- The front cross shaft of a mower's deck lift. It swings through 46 degrees and makes both sides move together.
- Datum: the machine's centre. Side plates stand with inner faces at ±311.5 mm. Each carries a fixed pin with a 6 mm collar and then a 19.9 mm journal pointing inward.
- Bearings: flanged bronze bushes, 20 mm bore, 25 mm outside, 17.5 mm long under a 2.5 mm flange. Allow 1 mm of end play a side.
- To be welded on at each end: an 8 mm crank with its inner face at ±275.5 mm, and a 5 mm lever centred at ±262 mm, 90 degrees from the crank. Their bores are cut to suit this part, with 0.15 mm of play all round, at the flat too.
- Load: 46 N·m from the deck. If one actuator jams, the other can send 75 N·m across.
- Dust and wet grass. 300 a year.

Twist is the main load, so this is a round S235 tube, 30 mm outside with a 3 mm wall. Where a locating flat leaves 2 mm of wall round 573 mm², 75 N·m gives 75,000 / (2 × 573 × 2) = 33 MPa. Over the 524 mm between the levers it winds up about 0.6 degrees.

Collar, play and bush flange take 9.5 mm a side, so the tube is 604 mm long. The ends are bored to 25 mm, 20 mm deep, for the bushes. This is reamed after welding, because heat would pull the seats out of round.

The cranks and levers must agree at both ends, or the actuators would fight. Each slides along its own milled flat, 1 mm deep, until it meets the flat's shoulder. The shoulder sets the place. The flat is only 10.8 mm wide, so the play in the bore lets a loose plate turn about 3.5 degrees either way. Each is therefore pushed flat against flat while it is tacked, which sets the angle without a fixture. The crank's flat is 26.5 mm long and the lever's 42.5, a quarter turn round.

CAD program (FreeCAD, mm):

```python
"""Lift tube. It lies along z here: z = 0 is the machine's centre, and +z points to the machine's left."""

import FreeCAD as App
import Part
from FreeCAD import Vector

SIDES = (-1, 1)  # right, left
PLATE_X = 311.5
LIFT_TUBE_D = 30
LIFT_TUBE_WALL = 3
CLOCK_FLAT = 1  # each crank and lever slides along a flat of its own, up to the flat's shoulder
COLLAR_T = 6
END_PLAY = 1
BUSH_SEAT, BUSH_L, BUSH_FLANGE = 25, 17.5, 2.5  # flanged sintered bush 20 x 25 x 20, s7 in an H7 seat
LIFT_TUBE_END = PLATE_X - COLLAR_T - END_PLAY - BUSH_FLANGE
CRANK_X = 275.5
LINK_T = 5
RAM_X = 262


def tube(outside, inside, length, start=0):
    base = Vector(0, 0, start)
    return Part.makeCylinder(outside / 2, length, base).cut(Part.makeCylinder(inside / 2, length, base))


CRANK_FLAT_L, LEVER_FLAT_L = LIFT_TUBE_END - CRANK_X, LIFT_TUBE_END - RAM_X + LINK_T / 2


def clock_flat(turn, start, end):
    """The cutter for a flat along the tube; the flat faces +y, turned by so many degrees."""
    corner = Vector(-LIFT_TUBE_D / 2, LIFT_TUBE_D / 2 - CLOCK_FLAT, min(start, end))
    box = Part.makeBox(LIFT_TUBE_D, 2 * CLOCK_FLAT, abs(end - start), corner)
    return box.rotated(Vector(0, 0, 0), Vector(0, 0, 1), turn)


p = tube(LIFT_TUBE_D, LIFT_TUBE_D - 2 * LIFT_TUBE_WALL, 2 * LIFT_TUBE_END, -LIFT_TUBE_END)
for s in SIDES:
    reach = BUSH_L + BUSH_FLANGE
    p = p.cut(Part.makeCylinder(BUSH_SEAT / 2, 2 * reach, Vector(0, 0, s * LIFT_TUBE_END - reach)))
    for turn, length in ((0, CRANK_FLAT_L), (90, LEVER_FLAT_L)):
        p = p.cut(clock_flat(turn, s * LIFT_TUBE_END, s * (LIFT_TUBE_END - length)))

result = p
Part.show(result)
```
